This shaft takes drive from a motor and passes it to the cam of a strain wave gear. The datum is the front face of its ball bearing.

Behind the datum:
- Bearing, bore 20, 9 wide, then a 0.3 shim and a circlip.
- Clamp collar, bore 18, from 12.5 to 23.5, kept by a circlip. A Ø2 pin in it, at 18, stands 1 mm inward and clocks it.
- Plain motor shaft Ø14, ending at 3.5. It must be gripped without marks.

Ahead of the datum:
- Lip seal for Ø24, from 1 to 6.
- Driving disc from 6.9 to 10.4, with a window 16 x 25.
- Cam, bore 14.5, from 10.5 to 21, free to float 0.25.
- Washer, bore 14.2, from 21.1 to 22.6, and its circlip.
- Screw heads of the output side at 30.

Peak torque 1.6 N m, 6,500 rpm. Yearly need: 1,200.

Everything threads on from one end or the other, so the hub steps down both ways from a Ø24 land. I turn it from 42CrMo4 at 30 HRC. The land is hardened to 55 HRC and ground, because a lip running at 8 m/s would groove softer steel. A short taper at its rear opens the lip.

The motor's shaft enters a Ø14 bore, 1 mm deeper than the shaft reaches. Around it the wall is 2 mm thick. A 1 mm slit divides it into two jaws, and a groove 0.5 mm deep at their root lets them bend when the collar closes. A 2.2 mm keyway, open at the rear, lets the collar's pin slide in.

Two flats, 15.98 mm apart, drive the disc with 0.02 mm of play. The front stub is Ø13.98, so the cam can float its 0.25 mm. It ends at 25.1 mm, almost 5 mm short of the screw heads. The bearing's seat is 0.01 mm over size.

The model, in FreeCAD:

```python
"""Input hub 20."""

import math

import FreeCAD as App
import Part
from FreeCAD import Vector

SIZES = dict(  # name=(size 20, size 14)
    # Housing
    square_t=(10, 8),
    neck_l=(4, 3.5),
    # Strain wave gear
    band_l=(11, 9.5),
    # Wave generator
    cam_t=(8, 6),
    cam_collar=((37.6, 2.5), (26.6, 2)),  # diameter and thickness
    disc=((32, 3.5), (22, 2.5)),         # diameter and thickness
    # Input hub and what carries it
    flats=(16, 10),
    stub_d=(14, 8),
    stub_washer=((41, 1.5), (29, 1)),    # outside and thickness; it keeps the flexible bearing and its cage on the cam
    hub_seal=((24, 35, 5), (15, 21, 4)),
    bearing=((20, 37, 9), (12, 24, 6)),  # 6904-2RS and 6901-2RS
    clamp_d=(18, 11),
    motor_shaft=((14, 30), (8, 25)),     # 60 mm and 40 mm frame servo motors
    collar=((40, 11), (26, 8)),          # diameter and width
    # Motor adapter; size 14 has it in two pieces
    motor_z=(-71, -55.5),
)
EDGE, LEAD = 0.5, 0.3                    # chamfers of outer edges, and of hidden ends and mouths
FIT, SLIDE = 0.02, 0.02                  # what a slip-fit spigot is smaller than its bore, and a tongue than its slot
BEARING_PRESS = 0.01                     # what the hub is larger than its bearing's bore
PIN_PLAY = 0.2
END_PLAY = 0.1                           # of the cross disc
SHIM_T = 0.3
HUB_SLIT = 1
COLLAR_PIN_D = 2
COLLAR_PLAY = 0.2                        # between the slack collar and its circlip
SLIT_SHORT = 0.5                         # the hub's slit ends so far before its shoulder
CAM_SUNK, DISC_GAP = 0.5, 0.9            # the flexible bearing inside the cup's mouth; the input seal behind the cross disc
WEB, CLIP_ROOM = 1, 3.5                  # between input seal and bearing; between bearing and collar
HUB_NECK = (2, 0.5)                      # width and depth of the groove at which the hub's jaws bend
SEAL_LEAD = (1, 1.5)                     # the taper that opens the input seal's lip: on the diameter, and its length
STUB_END, SHAFT_ROOM = 1.4, 1            # beyond the hub's outer circlips; beyond the motor's shaft
DRILL_POINT = 140
SHAFT_CLIPS = {8: (7.6, 0.8, 1.5, 3.2), 11: (10.5, 1, 1.8, 3.3), 12: (11.5, 1, 1.8, 3.3), 14: (13.4, 1, 2.1, 3.5),
               18: (17, 1.2, 2.4, 3.9), 20: (19, 1.2, 2.6, 4)}
CLIP_PLAY = 0.1


class Gearhead:
    """One column of SIZES, and the stations that follow from it."""

    def __init__(self, column):
        size = {name: pair[column] for name, pair in SIZES.items()}
        self.square_t = size["square_t"]
        self.neck_l = size["neck_l"]
        self.band_l = size["band_l"]
        self.cam_t = size["cam_t"]
        self.cam_collar = size["cam_collar"]
        self.disc = size["disc"]
        self.flats = size["flats"]
        self.stub_d = size["stub_d"]
        self.stub_washer = size["stub_washer"]
        self.hub_seal = size["hub_seal"]
        self.bearing = size["bearing"]
        self.clamp_d = size["clamp_d"]
        self.motor_shaft = size["motor_shaft"]
        self.collar = size["collar"]
        self.motor_z = size["motor_z"]
        self.band_z = -self.square_t - self.neck_l
        self.adapter_z = self.band_z - self.band_l
        self.cam_z = self.adapter_z + CAM_SUNK                 # the cam's shoulder
        self.disc_z = self.cam_z - self.cam_collar[1] - END_PLAY - self.disc[1]
        self.hub_seal_z = round(self.disc_z - DISC_GAP, 1)
        self.bearing_z = self.hub_seal_z - self.hub_seal[2] - WEB  # the bearing's front face
        self.clip_z = self.bearing_z - self.bearing[2]
        self.collar_z = self.clip_z - CLIP_ROOM                # the collar's front face
        self.access_z = self.collar_z - self.collar[1] / 2
        self.washer_z = self.cam_z + self.cam_t + END_PLAY
        self.collar_clip_z = self.collar_z - self.collar[1] - COLLAR_PLAY
        self.hub_seat = self.bearing[0] + BEARING_PRESS


LARGE = Gearhead(0)


def chamfered(corners):
    """(radius, z) points of a closed half section from its corners (diameter, z) or (diameter, z, chamfer)."""
    plain, points = [(c[0] / 2, c[1]) for c in corners], []
    for k, (corner, here) in enumerate(zip(corners, plain)):
        if len(corner) == 2:
            points.append(here)
            continue
        for other in (plain[k - 1], plain[(k + 1) % len(plain)]):
            share = corner[2] / math.dist(here, other)
            points.append((here[0] + (other[0] - here[0]) * share, here[1] + (other[1] - here[1]) * share))
    return points


def half_section(corners):
    points = [Vector(r, 0, z) for r, z in chamfered(corners)]
    return Part.Face(Part.makePolygon(points + points[:1]))


def point_length(d):
    return d / 2 / math.tan(math.radians(DRILL_POINT / 2))


def hub_bore_z(g):
    """Where the bore for the motor's shaft ends, on the hub."""
    return g.motor_z + g.motor_shaft[1] + SHAFT_ROOM - g.bearing_z


def input_hub_section(g):
    """z = 0 is the shoulder on the input bearing."""
    land_d, seat_d, seat_l, shaft_d = g.hub_seal[0], g.hub_seat, g.bearing[2], g.motor_shaft[0]
    (rear_groove_d, rear_clip_t, _, _), (front_groove_d, front_clip_t, _, _) = SHAFT_CLIPS[g.bearing[0]], SHAFT_CLIPS[g.stub_d]
    collar, flats_top = g.collar_z - g.bearing_z, g.disc_z + g.disc[1] - END_PLAY - g.bearing_z
    collar_groove_d, collar_clip_t, _, _ = SHAFT_CLIPS[g.clamp_d]
    collar_groove = g.collar_clip_z - g.bearing_z
    collar_wall = collar_groove - collar_clip_t - CLIP_PLAY
    rear, rear_groove, front_groove = collar_wall - STUB_END, -seat_l - SHIM_T, g.washer_z + g.stub_washer[1] - g.bearing_z
    rear_wall, front_wall = rear_groove - rear_clip_t - CLIP_PLAY, front_groove + front_clip_t + CLIP_PLAY
    end, bore_z, clamp_d = front_wall + STUB_END, hub_bore_z(g), g.clamp_d - FIT
    neck, neck_d = collar - HUB_NECK[0], g.clamp_d - 2 * HUB_NECK[1]
    return [(shaft_d, rear, LEAD), (clamp_d, rear, LEAD), (clamp_d, collar_wall), (collar_groove_d, collar_wall), (collar_groove_d, collar_groove),
            (clamp_d, collar_groove), (clamp_d, neck), (neck_d, neck), (neck_d, collar), (seat_d, collar, LEAD),
            (seat_d, rear_wall), (rear_groove_d, rear_wall), (rear_groove_d, rear_groove), (seat_d, rear_groove), (seat_d, 0),
            (land_d - SEAL_LEAD[0], 0), (land_d, SEAL_LEAD[1]), (land_d, flats_top, LEAD), (g.stub_d - FIT, flats_top),
            (g.stub_d - FIT, front_groove), (front_groove_d, front_groove), (front_groove_d, front_wall), (g.stub_d - FIT, front_wall),
            (g.stub_d - FIT, end, LEAD), (0, end), (0, bore_z + 1 + point_length(shaft_d - 1)), (shaft_d - 1, bore_z + 1),
            (shaft_d - 1, bore_z), (shaft_d, bore_z)]


def keyway_z(g):
    """The centre of the round end of the keyway for the collar's pin, on the hub."""
    return g.access_z + EDGE - g.bearing_z


g = LARGE

collar, reach, land_d = g.collar_z - g.bearing_z, 2 * g.collar[1], g.hub_seal[0]
hub = half_section(input_hub_section(g)).revolve(Vector(0, 0, 0), Vector(0, 0, 1), 360)

# Flats
flat_y = (g.flats - SLIDE) / 2
for y in (flat_y, -flat_y - land_d):
    hub = hub.cut(Part.makeBox(2 * land_d, land_d, g.disc[1], Vector(-land_d, y, g.disc_z - g.bearing_z)))

# Slit
hub = hub.cut(Part.makeBox(2 * land_d, HUB_SLIT, reach, Vector(-land_d, -HUB_SLIT / 2, collar - SLIT_SHORT - reach)))

# Keyway, open to the rear
r, z = (COLLAR_PIN_D + PIN_PLAY) / 2, keyway_z(g)
round_end = Part.Arc(Vector(-r, 0, z), Vector(0, 0, z + r), Vector(r, 0, z)).toShape()
sides = Part.makePolygon([Vector(r, 0, z), Vector(r, 0, z - reach), Vector(-r, 0, z - reach), Vector(-r, 0, z)])
keyway = Part.Face(Part.Wire([round_end] + sides.Edges))
hub = hub.cut(keyway.extrude(Vector(0, -g.clamp_d, 0)))

result = hub.removeSplitter()
Part.show(result)
```
